- Spacer inside a small road wheel. It keeps the inner rings of two ball bearings apart while an axle screw clamps the stack.
- Distance between the rings' facing sides: 20.5 mm.
- Each ring has a 4 mm bore and is 5.6 mm across outside. Beyond that are the bearing's shield and outer ring, which turn with the wheel and must not be touched.
- An M4 screw passes through after the wheel has been closed, so it has to find its way in blind.
- The wheel's hub turns around the spacer; its bore is 7.4 mm at the narrowest.
- Clamping force about 1,000 N, from a nut tightened to 0.8 N m.
- Quantity: 20,000 a year.

Length is the size that counts: 20.5 mm, faced at both ends. The sleeve is turned and drilled from brass C360 bar, which cuts fast and clean at 20,000 a year.

The body is 7 mm across, 0.2 mm a side inside the hub. The hub's bore thus holds it near the axis before the screw arrives, yet turns free of it afterwards. Its 4.1 mm bore clears the M4 screw, and a 0.3 mm lead-in at each end guides the tip.

Over the last millimetre the outside tapers to 5.6 mm, so each end touches the inner ring only. What remains is a face from 4.7 to 5.6 mm across, 7.3 mm². Under 1,000 N it carries 137 MPa, about half of what hard-drawn brass bar bears before it yields.

Both ends are alike, so it cannot go in the wrong way round.

The part in CadQuery (millimetres):

```python
"""Bearing sleeve. Lies between the two inner rings and takes the axle's clamp; both ends are alike."""

import cadquery as cq

OUTER_FACE_X = 130
INNER_FACE_X = 89
BEARING_W = 4
BEARING_RING = 5.6
OUTER_SEAT, INNER_SEAT = 8, 4.5  # depth of each bearing's face
SLEEVE_D, SLEEVE_NOSE = 7, 1  # the hub's bore centres the sleeve within its lead-in
AXLE_BORE = 4.1
OUTER_BEARING_X = OUTER_FACE_X - OUTER_SEAT - BEARING_W
INNER_BEARING_X = INNER_FACE_X + INNER_SEAT
SLEEVE_L = OUTER_BEARING_X - INNER_BEARING_X - BEARING_W
CHAMFER = 0.3

end = [(AXLE_BORE / 2, CHAMFER), (AXLE_BORE / 2 + CHAMFER, 0), (BEARING_RING / 2, 0), (SLEEVE_D / 2, SLEEVE_NOSE)]
sleeve = (
    cq.Workplane("XZ")
    .polyline(end + [(r, SLEEVE_L - z) for r, z in end[::-1]])
    .close()
    .revolve(360, (0, 0), (0, 1))
)

result = sleeve
```
